A servo's first reduction gear turns at 2,330 rpm on a fixed, greased, hardened pin of 2 mm (0/-0.002), and this part is its core. With heights from the deck that it stands on, it carries a brass wheel with a 3.5 mm bore between 0.3 and 1.3, and drives a wheel of 49 teeth, module 0.3, shift -0.45, between 1.7 and 3.2 on an axis 9 mm away, with a reduction near 4.5. Another gear on the same pin starts at 3.6; torque at stall is 0.026 N·m. The shop makes 50,000 a year and can't grind a hole this small.

Eleven teeth against 49 give 4.45:1, and a shift of +0.45 keeps the centres at 9 mm. At stall the teeth carry 0.026 / 0.00165 = 16 N and the bore runs on a hard pin, so the part is 42CrMo4, hardened to 52 HRC and phosphated.

The bore can't be ground afterwards. It is reamed to 2.03 mm and held to +0.02/0 once hard; coating and pressed-on wheel close it a little toward the pin. The wall under the teeth is 0.4 mm.

The teeth are hobbed over the full 3.5 mm length. On the lower 1.25 mm they are ground down to 3.54 mm, and these stubs bite into the brass wheel like a knurl. The full teeth above form the shoulder that sets the wheel's height. The part stands from 0.05 to 3.55, so it has 0.05 mm to spare below and above.

The part in build123d (millimetres):

```python
"""First pinion, wheel seat down. Its underside is at z = 0, which lies 0.05 above the deck; WHEEL_1_Z, WHEEL_2_Z and PINION_3_Z count from the deck."""

from math import acos, cos, pi, radians, sin, tan
from typing import NamedTuple
from build123d import *

class Teeth(NamedTuple):
    module: float
    count: int
    shift: float
    backlash: float = 0.015  # comes off each tooth

    @property
    def pitch_d(self):
        return self.module * self.count

    @property
    def tip_d(self):
        return self.module * (self.count + 2 + 2 * self.shift)

    @property
    def root_d(self):
        return self.tip_d - 4.5 * self.module


PINION_1 = Teeth(0.3, 11, 0.45)
PRESSURE_ANGLE = 20
FACE_1 = 1
FACE_2 = 1.5
END_PLAY = 0.05
GEAR_GAP, CASE_GAP = 0.4, 0.3  # from a wheel to the next one over it, and to deck and cover
PRESS = 0.02
BREAK = 0.1  # edges of the gear blanks
PIN_D = 2
GEAR_BORE = PIN_D + 0.03  # as reamed; the phosphate and the pressed-on wheel close it to a greased running fit on the pin
SEAT_1 = 3.5
WHEEL_1_Z = CASE_GAP
WHEEL_2_Z = WHEEL_1_Z + FACE_1 + GEAR_GAP
PINION_3_Z = WHEEL_2_Z + FACE_2 + GEAR_GAP
UP = (Align.CENTER, Align.CENTER, Align.MIN)


def level(z):
    return Plane.XY.offset(z)


def tooth_outline(teeth):
    """Involute teeth with rounded roots; one tooth points along +x."""
    alpha = radians(PRESSURE_ANGLE)
    base, tip, root = teeth.pitch_d / 2 * cos(alpha), teeth.tip_d / 2, teeth.root_d / 2
    foot = max(base, root + 0.25 * teeth.module)
    thickness = teeth.module * (pi / 2 + 2 * teeth.shift * tan(alpha)) - teeth.backlash
    radii = [foot + (tip - foot) * k for k in (0, 0.15, 0.5, 1)]
    flank = [(r, thickness / teeth.pitch_d + tan(alpha) - alpha - tan(acos(base / r)) + acos(base / r)) for r in radii]
    step = 2 * pi / teeth.count

    def at(r, a):
        return r * cos(a), r * sin(a)

    with BuildSketch() as outline:
        with BuildLine():
            for k in range(teeth.count):
                rising = [at(r, k * step - half) for r, half in flank]
                falling = [at(r, k * step + half) for r, half in flank]
                Spline(*rising)
                ThreePointArc(rising[-1], at(tip, k * step), falling[-1])
                Spline(*falling)
                ThreePointArc(falling[0], at(root, (k + 0.5) * step), at(foot, (k + 1) * step - flank[0][1]))
        make_face()
    return outline.sketch


def tooth_gaps(teeth, z0, z1):
    """The gaps between the teeth, from z0 to z1."""
    with BuildPart() as gaps:
        with BuildSketch(level(z0)):
            Circle(teeth.tip_d / 2 + 0.2)
            add(tooth_outline(teeth), mode=Mode.SUBTRACT)
        extrude(amount=z1 - z0)
    return gaps.part


class Blank(NamedTuple):
    """A gear blank: its bore, and its steps as (diameter, length) from z = 0 up."""
    teeth: Teeth
    bore: float
    steps: tuple

    @property
    def length(self):
        return sum(length for _, length in self.steps)


PINION_1_BLANK = Blank(PINION_1, GEAR_BORE, ((SEAT_1 + 2 * PRESS, WHEEL_1_Z + FACE_1 - END_PLAY), (PINION_1.tip_d, PINION_3_Z - END_PLAY - WHEEL_1_Z - FACE_1)))
blank = PINION_1_BLANK

with BuildPart() as gear:
    z = 0
    for d, length in blank.steps:
        with Locations((0, 0, z)):
            Cylinder(d / 2, length, align=UP)
        z += length
    Hole(blank.bore / 2)
    ends = gear.edges().group_by(Axis.Z)
    chamfer(ends[0].filter_by(GeomType.CIRCLE) + ends[-1].filter_by(GeomType.CIRCLE), BREAK)
    add(tooth_gaps(blank.teeth, 0, blank.length), mode=Mode.SUBTRACT)

result = gear.part
```
